A sweeper's litter falls into four lift-out bins of 25 litres, each carried by hand with up to 25 kg in it. This piece forms a bin's bottom and ends; two flat side plates, 1.5 thick, are welded to its edges and bring the bin to 154 wide. Litter flies in from the front over a sill whose edge is 57 above the surface that the bin stands on. Behind the sill there are 705 of length, and 356 of height below the drawer's rim. The bin is lifted straight up past the sill. It gets wet grit, bottles and rough handling, and 800 are needed a year.

Since every gram is lifted by hand, I use 1.5 mm 5052 aluminium. It folds tightly, welds well and stands wet litter bare. This piece weighs about 0.63 kg.

It is one strip, 151 wide, folded twice into lip, floor and back. The bottom corners at front and back, where the grit lies and the wear is worst, are then bends and not welds; the two long ones, along the side plates, are still welds.

The front lip is 55 high, 2 below the sill's edge, so litter drops over it. A bin that has slid forward can hook its lip under that edge, so it must be pushed back against the drawer's rear wall before it is lifted; the lip then clears the sill by 5. The back is 290 high to stop what is thrown the length of the bin. The floor is 700 long, which leaves 5 of the room for lifting it out.

The bends are 1.5 inside and 3 outside, so side plates with 3 mm corners follow them for an even weld. The strip is laser cut and folded, with no holes to leak.

CAD program (CadQuery, mm):

```python
"""Bin floor."""

import cadquery as cq

HOPPER_T = 1.5
BIN_W = 154
BIN_L = 700
BIN_H = 290
BIN_LIP = 55


def make_bin_floor():
    """Lip, floor and back, folded from one strip."""
    t = HOPPER_T
    width = BIN_W - 2 * t
    return (
        cq.Workplane("YZ", origin=(-width / 2, 0, 0))
        .polyline(
            [
                (0, BIN_LIP),
                (0, 0),
                (BIN_L, 0),
                (BIN_L, BIN_H),
                (BIN_L - t, BIN_H),
                (BIN_L - t, t),
                (t, t),
                (t, BIN_LIP),
            ]
        )
        .close()
        .extrude(width)
        .edges(cq.selectors.BoxSelector((-1, t / 2, t / 2), (1, BIN_L - t / 2, 2 * t)))
        .fillet(t)
        .edges("|X and <Z")
        .fillet(2 * t)
    )


result = make_bin_floor()
```
